Four arms of a racing quadcopter meet at its centre, and this part holds their roots from below. We build 2,000 craft a year, with one in each.

Measured from the frame's centre:
- The arms are 13 mm wide with flat undersides, and lie on two diagonals at 90 degrees.
- M3 button-head screws come up through the part at radii of 11 and 30 mm on each diagonal. Heads are 5.7 mm across and 1.65 mm high. They must bear 1 mm below the arms, so that the tips end flush in the threads above. The 10 mm shanks pass the 4 mm arms and the 2 mm main plate on top of them, and end in a 3 mm tapped brace.
- Studs of the electronics posts may come down at the corners of a 30.5 mm square, which lie on the diagonals.
- A hard knock puts 100 N up or down on an arm, 105 mm out.
- It is the lowest part of the craft, lands on wet grass and grit, and should be light.

A flat 1 mm plate would put the heads at the right height but would be soft under the arms' prying. I start from 2 mm 7075-T6 sheet and mill a pocket 1 mm deep in the underside, inside a rim 1 mm wide. The floor gives the heads their 1 mm seat, the rim stiffens each leg, and the heads stand only 0.65 mm below the plate. Bare 7075 pits in the wet, so the plate is anodised after milling.

The outline is an X with hollow flanks. Its legs are 11.6 mm wide, within the arms' width, and reach a radius of 35 mm, past the outer screws. A 14 mm window takes out the middle and still leaves over 1 mm of floor inside the inner screw heads. All twelve holes are 3.2 mm with a lead-in on the pocket floor, so one set-up from below cuts everything.

The model, in build123d:

```python
"""Clamp plate. The X under the arms' roots. The heads of the arm screws bear on the floor of its pocket"""

import math
from build123d import *

ARM_ANGLES = (-45, 45, 135, 225)  # front left, rear left, rear right, front right
STACK_PITCH = 30.5  # the standard 30.5 x 30.5 M3 pattern of flight and speed controllers
STACK_RADIUS = STACK_PITCH / math.sqrt(2)
INNER_SCREW_RADIUS = 11
OUTER_SCREW_RADIUS = 30
LEG_RADII = (INNER_SCREW_RADIUS, STACK_RADIUS, OUTER_SCREW_RADIUS)
ARM_THICK = 4
PLATE_THICK = 2  # of this plate, and of the main plate on top of the arms
BRACE_THICK = 3
ARM_SCREW_LONG = 10  # its tip is flush with the top of the brace
SCREW_HOLE = 3.2  # ISO 273 fine
LEAD_IN = 0.3  # on each hole, at the pocket's floor
RIB = 1  # stays at full thickness along the outline, but not round the window
LOBE_WIDE = 11.6
LOBE_END = 35
LOBE_RADIUS = 4.8
CLAMP_FLANK_RADIUS = 18
CLAMP_FLOOR = ARM_SCREW_LONG - ARM_THICK - PLATE_THICK - BRACE_THICK  # under the heads of the arm screws
CLAMP_WINDOW = 14


def turned(x, y, angle):
    """The point (x, y), turned about the frame's centre."""
    point = Vector(x, y).rotate(Axis.Z, angle)
    return point.X, point.Y


LEG_HOLES = [turned(radius, 0, angle) for angle in ARM_ANGLES for radius in LEG_RADII]


def rounded(corners):
    """The sketch inside the corners, each rounded to its radius."""
    with BuildSketch() as sketch:
        with BuildLine():
            FilletPolyline([c[:2] for c in corners], radius=[c[2] for c in corners], close=True)
        make_face()
    return sketch.sketch


def underside(places, z=0):
    """Planes that look down, at these places on a piece's underside."""
    return [Plane((x, y, z), z_dir=(0, 0, -1)).location for x, y in places]


half = LOBE_WIDE / 2
leg = [(LOBE_END, -half, LOBE_RADIUS), (LOBE_END, half, LOBE_RADIUS), (half, half, CLAMP_FLANK_RADIUS)]
outline = rounded([(*turned(x, y, angle), r) for angle in ARM_ANGLES for x, y, r in leg])
with BuildPart() as plate:
    extrude(outline, PLATE_THICK, dir=(0, 0, 1))
    with BuildSketch():
        add(outline)
        offset(amount=-RIB)
    extrude(amount=PLATE_THICK - CLAMP_FLOOR, mode=Mode.SUBTRACT)
    with Locations(underside(LEG_HOLES, PLATE_THICK - CLAMP_FLOOR)):
        CounterSinkHole(SCREW_HOLE / 2, SCREW_HOLE / 2 + LEAD_IN, counter_sink_angle=90)
    Hole(CLAMP_WINDOW / 2)

result = plate.part
```
